We need the piece that ties a pair of frame uprights to the base of a wheeled treatment cabinet. Take the middle between the two uprights as datum. They are 30 mm square steel tubes with a 3 mm wall, centred 130 mm to each side, and they are welded on. Below lies a 20 mm steel base plate with three M8 threads on the uprights' centre line, at 0 and 85 mm to each side.

A floor sheet begins 29 mm from that centre line on one side. The ends must stay within 175 mm of the middle, where a cover starts. With the cabinet's arm stretched sideways, one upright pulls up with about 450 N. The frame has to come off the base again for repair. Indoors, dry. 400 a year.

The load is small, so welding and screw access set the shape. I take a flat strip of 8 mm mild steel, 310 × 56 mm, laser cut with its holes. It welds to the tubes without preparation and is powder coated with the finished frame.

The 56 mm width leaves 13 mm beside each tube for the weld and stays 1 mm clear of the floor sheet. The length runs 10 mm past the tubes' outer faces for the same reason.

Three 9 mm holes take the M8 screws. The outer ones lie 30 mm inside the tubes' inner faces, so a 13 mm screw head and its key have room. An upright that lifts with 450 N bends the strip over the 45 mm to the nearest screw: 450 × 45 / 501 = 40 MPa through the hole, far below yield. The corners are rounded to 6 mm.

The part in FreeCAD (millimetres):

```python
"""Foot strip."""

import FreeCAD as App
import Part
from FreeCAD import Vector

SKIN = 3  # wall of the formed covers
HALF_WIDTH = 210
STEEL = 8
STAND_OFF = 62  # between the frame and the covers
FRAME_Y = HALF_WIDTH - SKIN - STAND_OFF  # the frame's outer faces
CLEAR = {2: 2.4, 2.5: 2.9, 3: 3.4, 4: 4.5, 5: 5.5, 6: 6.6, 8: 9, 10: 11, 12: 13.5}

STRIP_W, STRIP_BOLTS = 56, (-85, 0, 85)

strip = Part.makeBox(STRIP_W, 2 * (FRAME_Y + 10), STEEL, Vector(-STRIP_W / 2, -FRAME_Y - 10, 0))
strip = strip.makeFillet(6, [e for e in strip.Edges if e.BoundBox.ZLength > STEEL / 2])
strip = strip.cut([Part.makeCylinder(CLEAR[8] / 2, STEEL + 2, Vector(0, y, -1)) for y in STRIP_BOLTS])

result = strip
Part.show(result)
```
